- If a helicopter lands nose-high, this part must touch the ground before the tail rotor does.
- Datum: x aft from the mast, z up from the ground; the part lies in the centre plane.
- The skids end at x = 675, z = 0, and the aircraft tips about that point.
- Tail rotor: centre at x = 3,610, z = 1,425, radius 540 mm, turning 160 mm left of the centre plane.
- Mount: the open end of a steel fin spar at x = 3,719, z = 983. It points down and 25° aft and has a 12.1 mm bore, 72 mm deep.
- Load: a light touch of 150 N upward at the far end. In a harder one the part should bend before the spar, an 18 mm tube of 42CrMo4 that is held at x = 3,545, z = 1,358.
- Vibration: the main rotor has two blades and turns at 608 rpm, so it shakes the tail at 20 Hz. The part must not ring there.
- Weather, grit and grass.
- 20 a year.

Tipping about the skids, the tail rotor would touch at 16.4°. The guard has to touch clearly earlier and slide without digging in. A single bent rod can do both.

It enters the spar by 68 mm and is bonded there. It then curves aft through 90° at a radius of 220 mm and ends in a 55 mm straight that rises by 25°. The rod touches at 14.5°, 1.9° before the tail rotor would, with about 100 mm still left under the rotor's disc. It touches on its curve, with the end still 10° up and 14 mm clear of the ground. When the helicopter moves forward the end trails and can't catch, and in a backward drift it rides over the grass. Only where the ground is so soft that the rod sinks in by 14 mm can it still dig in.

The bore sets the diameter at 12 mm. 150 N at 343 mm from the spar gives 51 Nm, or 300 MPa. Mild steel would stay bent, so I use 42CrMo4, quenched and tempered to yield at about 900 MPa, and painted outside the spar against the weather. At its root the spar, which must be tempered likewise, sees only 56% of that stress, so in a harder strike the rod gives way first. One large radius needs no special tool.

A wider bend would ring with the main rotor. Through 77° at a radius of 440 mm the free rod would be 648 mm long and, taken as a straight cantilever, ring at about 21 Hz if the spar holds still. But the spar is a cantilever too, 413 mm long: if it bends and twists without help from the fin, it would let that rod ring sideways at about 14 Hz. The truth lies between the two, and so do the main blades' 20. The end of that rod would also lie flat on the ground as it touches, and could dig into the grass in a backward drift.

With the tighter bend the free length is 403 mm, which would ring at 53 Hz on a stiff spar; a stiff rod on the bare spar would ring at 28. Together that makes 1/√(1/53² + 1/28²), about 25 Hz, and the fin's support raises it. The price is room under the disc when the rod touches: about 100 mm, where the wider bend would leave 260.

The part in FreeCAD (millimetres):

```python
"""Tail guard."""

import math
import FreeCAD as App
import Part
from FreeCAD import Vector

SPAR_X = 3545
SPAR_SWEEP = (30, 25)
GUARD_D, GUARD_DOWN, GUARD_R, GUARD_BEND, GUARD_ENDS = 12, 415, 220, 90, (70, 55)  # short enough to ring above the main blades' 20 Hz
BOOM_Z = 1425
BOOM_D = 135


def sin(degrees):
    return math.sin(math.radians(degrees))


def cos(degrees):
    return math.cos(math.radians(degrees))


SPARS = [(Vector(SPAR_X, 0, BOOM_Z + way * BOOM_D / 2), Vector(sin(sweep), 0, way * cos(sweep))) for way, sweep in zip((1, -1), SPAR_SWEEP)]  # the upper and the lower fin spar, where each leaves the fitting at the boom's end
GUARD_WAY, GUARD_SLOPE = SPARS[1][1], 90 - SPAR_SWEEP[1]
GUARD_START, GUARD_ROOT = (SPARS[1][0] + GUARD_WAY * run for run in (GUARD_DOWN - GUARD_ENDS[0], GUARD_DOWN))


def bent(path, d):
    first = path.OrderedEdges[0]
    centre = first.valueAt(first.FirstParameter)
    way = first.tangentAt(first.FirstParameter)
    profile = Part.Wire(Part.makeCircle(d / 2, centre, way))
    return path.makePipeShell([profile], True, False)


def on_bend(angle):
    """The point of the guard's bend after a turn of angle."""
    return GUARD_ROOT + Vector(sin(GUARD_SLOPE) + sin(angle - GUARD_SLOPE), 0, cos(GUARD_SLOPE) - cos(angle - GUARD_SLOPE)) * GUARD_R


bend_end = on_bend(GUARD_BEND)
tip = bend_end + Vector(cos(GUARD_BEND - GUARD_SLOPE), 0, sin(GUARD_BEND - GUARD_SLOPE)) * GUARD_ENDS[1]
path = Part.Wire([
    Part.LineSegment(GUARD_START, GUARD_ROOT).toShape(),
    Part.Arc(GUARD_ROOT, on_bend(GUARD_BEND / 2), bend_end).toShape(),
    Part.LineSegment(bend_end, tip).toShape(),
])

result = bent(path, GUARD_D)
Part.show(result)
```
